- Top layer of a screwed stack on the brush shield of an underwater crawler. It holds down a polyethylene bar and, below that, a rubber skirt.
- The bar is 412 mm long, 30 mm wide and 10 mm thick.
- From the bar's middle, four M5 button-head screws stand at 53 and 160 mm to each side, on its centreline. Their heads are 9.5 mm across.
- The bar's holes are 8 mm, so that it can grow with heat.
- The grip must stay even between the screws, up to 107 mm apart.
- Hands touch it during brush changes.
- Wet, gritty, up to 40 °C; one per crawler, 40 a year.

A 9.5 mm screw head over an 8 mm hole would bear on a rim only 0.75 mm wide and sink into the polyethylene. The strip bridges those holes: its own are 5.5 mm, so the heads sit on steel while the bar can still move beneath.

It covers the bar's full 412 x 30 mm and so presses evenly out to the edges. At 3 mm thick it stays stiff enough across the 107 mm between screws. Stainless 316 needs no coating here.

The outline and holes are laser-cut in one pass, with no folds. The corners have a 2 mm radius. Because hands reach over it, the whole outline is broken by 0.3 mm on both faces; the strip is brushed for that, as it is too long for our tumbler.

The model, in CadQuery:

```python
"""Clamp strip."""

import cadquery as cq

CLEAR = {3: 3.4, 4: 4.5, 5: 5.5, 6: 6.6, 8: 9}
SHEET = 3
EDGE_BREAK = 0.3  # on pieces that are too long for the tumbler
BAR_WIDE = 30
BAR_HALF = 206
BAR_SCREWS = (-160, -53, 53, 160)


def bar(t, wide=BAR_WIDE, hole=CLEAR[5]):
    """One layer of the stack that is screwed on the shield."""
    return (
        cq.Workplane("XY")
        .center(0, (BAR_WIDE - wide) / 2)
        .box(2 * BAR_HALF, wide, t, centered=(True, True, False))
        .edges("|Z")
        .fillet(2)
        .faces(">Z")
        .workplane(origin=(0, 0, 0))
        .pushPoints([(x, 0) for x in BAR_SCREWS])
        .hole(hole)
    )


sheet = bar(SHEET)

result = (
    sheet.faces("|Z")
    .edges()
    .filter(lambda edge: not edge.IsClosed())
    .chamfer(EDGE_BREAK)
)
```
